Each leg of a toy robot turns in the torso's side on a hollow journal, 10° each way against a spring. Your part keeps the journal from being pulled out and passes the leg's turning to the spring. Measure from the journal's end face and axis; 120,000 a year.

- Journal: 17 mm across. Its end has a slot 5 mm wide and 1.6 mm deep right across, and two solid 4.6 mm posts 5.3 mm off the axis, square to the slot. A motor plug, 5.8 × 4.5 mm, must pass the middle.
- Torso seat: an ABS ring, bore 17.3 mm, 21 mm outside, its face 0.15 mm short of the journal's end.
- Spring: 1.4 mm wire. Two parallel legs run off along the slot's direction, 9.8 mm either side of the axis, between 2.5 and 6.5 mm from the end face. Fixed 3 mm pegs stand between them 19.5 mm out.

Worst loads are 0.15 N·m from the spring and a 90 N outward pull on the leg.

Two jobs meet here: a thrust washer that rubs on ABS, and a lever that spreads a spring. Acetal slides dry and is stiff enough for both, in one moulding.

A disc 23 mm across and 2 mm thick covers the seat ring. 90 N over its 111 mm² is 0.8 MPa.

Torque should not hang on screws. A key 4.8 mm wide and 1.35 mm deep lies in the journal's slot, and two screws through 2.4 mm holes over the posts take only the pull, 45 N each.

On one side the disc grows to 15.6 mm from the axis and carries two 2.9 mm pegs, 13.5 mm out and 7.6 mm either side. Their outer faces touch the inside of the spring's legs. At 0.15 N·m the peg that drives takes 0.15 / 0.0135 = 11 N. A 1.2 mm web braces one against the other. They stand 7.5 mm high, past both legs, and stay 3 mm short of the fixed pegs at rest, 2.5 mm at 10°. There the disc's corner passes a fixed peg by 0.8 mm.

The middle is open by 8 × 5.6 mm for the plug.

The part in build123d (millimetres):

```python
"""Hip flange."""

import math
from collections import namedtuple
from build123d import *

DRAFT = 0.7  # degrees on ribs, bosses and end walls
THIN_WALL = 1.5  # the key is 0.15 less deep
RIB = 1.2
PLAY = 0.15  # a side, between moulded pieces
LEAD_IN = 0.4  # chamfer on the pegs' tips
Screw = namedtuple("Screw", "d length head head_high pilot clear post spigot spigot_high well floor")
SMALL = Screw(2.2, 6.5, 4.2, 1.8, 1.75, 2.4, 4.6, 3.6, 0.8, 4.7, 2)
HIP_SEAT = 27
JOURNAL, JOURNAL_SCREWS = 17, 5.3  # diameter, and the screws' distance from the axis
HIP_WAY = (8, 5.6)
SPRING_WIRE = 1.4
SPRING_COIL = 19.6
SPRING_PEG = 3
FLANGE_PEG_AT = 13.5
SPRING_STUB = 19.3
SPRING_ROOM = HIP_SEAT - PLAY - SPRING_STUB
SPRING_PEG_X = (SPRING_COIL - SPRING_WIRE - SPRING_PEG) / 2
FLANGE = 2
HIP_FLANGE = 23
FLANGE_KEY = 4.8


def slope(degrees):
    return math.tan(math.radians(degrees))


def box(u0, u1, v0, v1, r=0):
    return [(u0, v0, r), (u1, v0, r), (u1, v1, r), (u0, v1, r)]


def prism(corners, tip, root, along="y", draft=DRAFT, grow=0, at=None):
    """An outline of corners (u, v, radius) drawn out along an axis. It has its size at tip (or at), and widens toward root by the draft."""
    grow += slope(draft) * abs(root - (tip if at is None else at))
    flat = [Vector(*c[:2]) for c in corners]
    hand = math.copysign(1, sum(p.cross(q).Z for p, q in zip(flat, flat[1:] + flat[:1])))
    lift = lambda p, w=root: Vector(*{"x": (w, p.X, p.Y), "y": (p.X, w, p.Y), "z": (p.X, p.Y, w)}[along])
    bends = []
    for k, (corner, p) in enumerate(zip(corners, flat)):
        into, onto = (p - flat[k - 1]).normalized(), (flat[(k + 1) % len(flat)] - p).normalized()
        p += Vector(into.Y + onto.Y, -into.X - onto.X) * (hand * grow / (1 + into.dot(onto)))
        radius = corner[2] + grow * math.copysign(1, into.cross(onto).Z * hand) if corner[2:] and corner[2] else 0
        half = math.radians(into.get_angle(onto)) / 2
        leg, rise = radius * math.tan(half), radius * (1 / math.cos(half) - 1)
        bends.append([lift(q) for q in ((p - into * leg, p + (onto - into).normalized() * rise, p + onto * leg) if radius > 0 else (p,))])
    edges = [Edge.make_three_point_arc(*b) for b in bends if len(b) == 3] + [Edge.make_line(a[-1], b[0]) for a, b in zip(bends, bends[1:] + bends[:1])]
    face, way = Face(Wire(edges)), lift(Vector(), tip - root)
    face = face if face.normal_at().dot(way) > 0 else -face
    return Solid.extrude_taper(face, way, draft) if draft else Solid.extrude(face, way)


def turned(profile, at=(0, 0, 0), way=(0, 0, 1)):
    """A profile of (radius, height) revolved about an axis."""
    plane = Plane(at, z_dir=way).rotated((0, 0, 0))
    out = plane.x_dir.rotate(Axis((0, 0, 0), way), 37)
    return Solid.revolve(Face(Wire.make_polygon([plane.origin + out * r + plane.z_dir * h for r, h in profile])), 360, Axis(at, way))


def cone(tip, root, d, draft=DRAFT, lead=0, mouth=0):
    """A round post or hole, d across at its tip and wider toward its root; lead chamfers the tip, and mouth flares the root."""
    way = Vector(root) - Vector(tip)
    long, r = way.length, d / 2
    wide = r + long * slope(draft)
    return turned([(0, 0), *([(r - lead, 0), (r + lead * slope(draft), lead)] if lead else [(r, 0)]),
                   *([(wide - mouth * slope(draft), long - mouth), (wide + mouth, long)] if mouth else [(wide, long)]), (0, long)], tip, way)


def stud(place, tip, root, d, **more):
    """A cone along z at a place (x, y)."""
    return cone((*place, tip), (*place, root), d, **more)


def spring_web(reach):
    """The web that braces two pegs of the hip spring against each other."""
    return box(reach - RIB / 2, reach + RIB / 2, -SPRING_PEG_X, SPRING_PEG_X)


def cable_way(size, tip, root):
    return prism(box(-size[0] / 2, size[0] / 2, -size[1] / 2, size[1] / 2, 1.5), tip, root, "z", draft=0.55)


def flange_holes(way):
    return [cable_way(way, FLANGE + 1, -2), *(stud((0, y), -1, FLANGE + 1, SMALL.clear, draft=0) for y in (-JOURNAL_SCREWS, JOURNAL_SCREWS))]


def flange_key():
    """It lies in a slot across the journal's end and carries the torque."""
    return prism(box(0.5 - JOURNAL / 2, JOURNAL / 2 - 0.5, -FLANGE_KEY / 2, FLANGE_KEY / 2, 0.6), 0.15 - THIN_WALL, 0.5, "z", at=0)


reach = FLANGE_PEG_AT + SPRING_PEG / 2 + 0.6
with BuildPart() as flange:
    with BuildSketch():
        Circle(HIP_FLANGE / 2)
        with Locations((reach / 2, 0)):
            RectangleRounded(reach, SPRING_COIL + 3, 0.8)
    extrude(amount=FLANGE)
    add([flange_key(), *(stud((FLANGE_PEG_AT, y), SPRING_ROOM, 1, SPRING_PEG - 0.12, lead=LEAD_IN) for y in (-SPRING_PEG_X, SPRING_PEG_X))])
    add(prism(spring_web(FLANGE_PEG_AT), SPRING_ROOM - 1, 1, "z"))
    add(flange_holes(HIP_WAY), mode=Mode.SUBTRACT)

result = flange.part
```
